- Protects four motor cables, each 5.5 mm thick, where they pass through a robot's roll axis beside a fixed hose guide.
- Datum: rear mouth of a steel sleeve, measured forward.
- Steel sleeve: 50 mm bore, 203 mm long, turning 175° each way. The liner turns with it.
- Hose guide: a fixed tube of 33 mm outside diameter on the same axis, ending at 220 mm. The hose can pull its free end aside.
- Round the rear mouth, the guide has a fixed cup of 58 mm inside diameter, whose floor lies 5 mm behind the datum.
- Ahead of the sleeve, the arm's bore is 52 mm as far as 220 mm.
- The cables lie side by side and leave forward in one bundle.
- They rub at every roll. No drive load; dry. 400 a year.

The cables need room between liner and guide, so the wall must be thin. With 49.8 mm outside and 47 mm inside it is 1.4 mm, which leaves a 7 mm ring for 5.5 mm cables.

At the rear, a 54 mm collar covers the steel edge, and its mouth is rounded by 2.5 mm where the cables bend in. It keeps 2 mm from the cup on every side.

At the front, a 10 mm thick wall has a 34.5 mm hole. That gives the guide 0.75 mm of play a side and catches its end when the hose pulls. A notch 25 mm wide lets the four cables out together.

The notch sets the size of the hole. Toward the notch, only its edges catch the guide, and the cables leave the guide 1.5 mm. In a 36 mm hole it could move 2.2 mm before it met those edges, so the hose would press it onto the cables. In the 34.5 mm hole the edges catch it after 1.1 mm.

The liner is 221 mm long. Even half a degree of mould draft would take 1.9 mm over that length, more than the whole wall. Laser-sintered PA12 needs no draft and is tough enough for the rubbing. It is built upright, tumbled smooth for the cables and glued into the sleeve.

The model, in CadQuery:

```python
"""Sleeve liner. Z runs forward along the roll axis; the steel sleeve's rear mouth, the brief's datum, is at z = 44."""

import cadquery as cq

SEAL_BOSS_X = 46
GUIDE_D = 33
LINER_BORE = 47
LINER_WALL_X = (252, 262)
SLEEVE_LINER = [(LINER_BORE, SEAL_BOSS_X - 5), (54, SEAL_BOSS_X - 5), (54, SEAL_BOSS_X - 2), (49.8, SEAL_BOSS_X - 2), (49.8, LINER_WALL_X[1]), (LINER_BORE, LINER_WALL_X[1])]
GUIDE_SLOT = (50, 25)

wall_thickness = LINER_WALL_X[1] - LINER_WALL_X[0]

# The hole is so close that the notch's edges catch the guide before it presses on the cables
wall = (
    cq.Workplane("XY", origin=(0, 0, LINER_WALL_X[0]))
    .circle((LINER_BORE + 1) / 2)
    .circle((GUIDE_D + 1.5) / 2)
    .extrude(wall_thickness)
)
notch = (
    cq.Workplane("XY", origin=(0, 0, LINER_WALL_X[0]))
    .box(*GUIDE_SLOT, wall_thickness, centered=(False, True, False))
)

liner = (
    cq.Workplane("XZ")
    .polyline([(d / 2, z) for d, z in SLEEVE_LINER])
    .close()
    .revolve(360, (0, 0), (0, 1))
    .faces("<Z").edges(cq.selectors.RadiusNthSelector(0)).fillet(2.5)
    .faces(">Z").edges(cq.selectors.RadiusNthSelector(1)).fillet(0.5)
)

result = wall.cut(notch).union(liner)
```
